On the back of an artificial hand a user presses one button to change its mode, and a lamp on the circuit board inside has to show through it. The top of a small 4 N switch is the datum; its plunger is 2.2 mm across and moves 0.25 mm. The cover above has an 8.3 mm hole with a flat rim on the inside, 12 mm across and 5.7 mm up, and its outer surface lies 9 mm up. The button must not fall out or rattle far. It must also not be pressed when the hand lies on its back on a table. 500 a year.

Light has to travel from the board to the surface, so the button is one solid piece of clear acrylic. All its features are round, so it is turned from rod, from both ends, and needs no tool at this volume.

A 5 mm stem stands on the switch's plunger. Above it a flange, 10.5 mm across and 1.2 mm thick, is wider than the cover's hole and keeps the button captive. It has 0.5 mm of room under the rim, so tolerances in board and cover cannot hold the switch down.

The head is 8 mm across, 0.3 mm smaller than the hole. It ends 8.7 mm up, 0.3 mm below the cover's surface, where a fingertip can reach it. When the hand lies on its back, the button drops 0.5 mm on to the rim and stands out by 0.2 mm. A table can only push it back flush, which leaves 0.3 mm between stem and plunger, so the switch is not pressed. A 0.4 mm chamfer breaks its edge.

CAD program (FreeCAD, mm):

```python
"""Button. Z points out of the hand's back; the top of the switch's plunger, on which the stem stands, is at Z = 17."""

import FreeCAD as App
import Part
from FreeCAD import Vector

BUTTON_D = 8
BUTTON_FLANGE = (10.5, 21, 22.7)
BUTTON_PLAY = 0.5
BUTTON_TOP = 25.7  # 0.3 under the cover's surface, so that a table doesn't press the switch
SPAR_Y = (-0.3, 5.5)
POST_L = 8
BOARD_T = 1
TACT_H = 2.5
BOARD_Y = SPAR_Y[1] + POST_L


def turned(profile):
    """Revolves a profile of radii and heights about Z."""
    points = [Vector(r, 0, z) for r, z in profile]
    face = Part.Face(Part.makePolygon(points + points[:1]))
    return face.revolve(Vector(0, 0, 0), Vector(0, 0, 1), 360)


BUTTON_PROFILE = [(0, BOARD_Y + BOARD_T + TACT_H), (2.5, BOARD_Y + BOARD_T + TACT_H), (2.5, BUTTON_FLANGE[1]), (BUTTON_FLANGE[0] / 2, BUTTON_FLANGE[1]),
                  (BUTTON_FLANGE[0] / 2, BUTTON_FLANGE[2] - BUTTON_PLAY), (BUTTON_D / 2, BUTTON_FLANGE[2] - BUTTON_PLAY),
                  (BUTTON_D / 2, BUTTON_TOP - 0.4), (BUTTON_D / 2 - 0.4, BUTTON_TOP), (0, BUTTON_TOP)]

button = turned(BUTTON_PROFILE)

result = button
Part.show(result)
```
